- Joins eight motor coils into two phases and takes the four cores of the cable, at 1.7 A a phase.
- Datum: motor axis and the top of the winding's plastic rim, 38.4 mm across flats.
- Coil ends: sixteen 0.63 mm wires standing 1.1 mm above the rim, in pairs 2.8 mm apart, centred 16.35 mm from the axis every 45°.
- Locating posts: eight, 1.2 mm thick above the rim, on a 39 mm circle midway between the pairs, also 1.1 mm high.
- Metal cap around it: ceiling 1.9 mm above the rim; outer wall 38.5 mm across flats; hub 26.4 mm across.
- Cable side: in line with one pair, the cap has a notch 10.8 mm wide just above the rim, open outward. Four AWG26 cores come in there.
- Up to about 90 °C; 100,000 a year.

Twenty soldered wires in a space 1.9 mm high suit a thin etched board, not loose splices. It is 0.8 mm FR4, routed and drilled in panels.

The ring is 37.6 mm across flats with a 27.4 mm bore, so it clears the cap's wall and hub. Open notches 1.3 mm wide fit over the eight posts and set its angle. Being open outward, they need no thin bridge of board outside the posts.

Sixteen 0.9 mm holes drop over the coil ends with 0.27 mm to spare.

A tab 9.6 mm wide reaches 21.8 mm from the axis, through the cap's notch. Its four 0.8 mm holes lie in a row at 2.2 mm pitch, so the cable's cores are soldered away from the coils. Corners are rounded to 1 mm.

The part in build123d (millimetres):

```python
"""Board."""

from build123d import *

POLES = 8
POLE_ANGLE = 360 / POLES
YOKE_FLATS = 37.4
SHOE_FLATS = 28
POST_CIRCLE = 39
TAIL_PITCH = 2.8
COIL_RADIUS = (YOKE_FLATS + SHOE_FLATS) / 4
BOARD_FLATS, BOARD_BORE, BOARD_THICK, BOARD_CORNER_R = 37.6, 27.4, 0.8, 1
TAB_WIDTH, TAB_TOP, LEAD_RADIUS, LEAD_PITCH = 9.6, 21.8, 20.3, 2.2
POST_NOTCH, TAIL_HOLE, LEAD_HOLE = 1.3, 0.9, 0.8


def octagon(flats, turn=0):
    with BuildSketch() as outline:
        RegularPolygon(flats / 2, POLES, major_radius=False, rotation=POLE_ANGLE / 2 + turn)
    return outline.sketch


def board_outline():
    """A ring over the coils, with a short tab in the rear cap's notch."""
    with BuildSketch() as outline:
        add(octagon(BOARD_FLATS))
        Rectangle(TAB_WIDTH, TAB_TOP, align=(Align.CENTER, Align.MIN))
        fillet(outline.vertices(), BOARD_CORNER_R)
        Circle(BOARD_BORE / 2, mode=Mode.SUBTRACT)
        with PolarLocations(POST_CIRCLE / 2 + POST_NOTCH, POLES, POLE_ANGLE / 2):
            SlotCenterToCenter(2 * POST_NOTCH, POST_NOTCH, mode=Mode.SUBTRACT)
    return outline.sketch


with BuildPart() as board:
    extrude(board_outline(), BOARD_THICK)
    with PolarLocations(COIL_RADIUS, POLES), GridLocations(0, TAIL_PITCH, 1, 2):
        Hole(TAIL_HOLE / 2)
    with Locations((0, LEAD_RADIUS)), GridLocations(LEAD_PITCH, 0, 4, 1):
        Hole(LEAD_HOLE / 2)

result = board.part
```
